Two inductive switches tell where a telescopic fork stands, and each needs a holder on the fork's upright side plate. Please make it one design for both; 40 a year.

Datum: midway between two M4 threads in the plate, 14 mm apart on a level line. The switches are M8 × 1, 45 mm long, threaded all along, and point straight up. One stands 48 mm out from the plate with its tip 47 mm above the datum; the other 34 mm out with its tip 54 mm above. Each is held by two nuts, 13 mm across flats and 4 mm thick, and its height is set with them to about a millimetre.

A 2 mm gusset, 48 mm out and 22 mm down, will be welded under the holder at one end. Each switch weighs 15 g, but the fork starts and stops all day in wet mist.

One bracket has to serve two distances, 34 and 48 mm. A slot 8.5 mm wide with its end centres at exactly those distances does it: each switch sits at one end.

The form is an angle in 2 mm stainless 304, laser cut and bent once. The load is tiny, and stainless needs no coating that the nuts would crush in the mist.

The height of the level leg comes from the higher switch. Its tip is at 54 mm and its body 45 mm long, so it ends 9 mm above the screws. With the leg's top at 16 mm and its underside at 14, 5 mm of thread is left below, just enough for the 4 mm nut.

The leg reaches 60 mm out, 12 mm past the farther switch, so the nut rests on metal. The upright leg is 24 mm high with two 4.5 mm holes. At 50 mm wide, the bracket has room for the gusset beside the nuts.

CAD program (CadQuery, mm):

```python
"""Switch bracket. Its origin lies on the plate's face at the height of the level leg's top, 16 above the datum between the threads; -y points out from the plate, and z up."""

import cadquery as cq

SIDES = (1, -1)  # right, left
CLEAR = {3: 3.4, 4: 4.5, 5: 5.5, 6: 6.6, 8: 9, 10: 11, 12: 13.5, 14: 15.5}  # clearance holes, ISO 273
BASE_GAP = 20
BASE_T = 10
BASE_OUT = BASE_GAP / 2 + BASE_T
LUG_V = 54
SWITCH_V = (-68, -LUG_V)
SWITCH_BRACKET_W = 50


def bent(points, t, width):
    """A sheet bent once, from the outer and inner corners of its section in YZ; its inside radius is t."""
    outer, inner = points[1], points[4]
    body = cq.Workplane("YZ").polyline(points).close().extrude(width / 2, both=True)
    for (y, z), r in ((inner, t), (outer, 2 * t)):
        body = body.edges("|X").edges(cq.selectors.NearestToPointSelector((0, y, z))).fillet(r)
    return body


far, near = (v + BASE_OUT for v in SWITCH_V)
p = bent([(0, -24), (0, 0), (far - 12, 0), (far - 12, -2), (-2, -2), (-2, -24)], 2, SWITCH_BRACKET_W)
p = p.cut(
    cq.Workplane("XY")
    .center(0, (far + near) / 2)
    .slot2D(near - far + 8.5, 8.5, 90)
    .extrude(-2)
)
p = p.cut(
    cq.Workplane("XZ")
    .pushPoints([(s * 7, -16) for s in SIDES])
    .circle(CLEAR[4] / 2)
    .extrude(2)
)

result = p
```
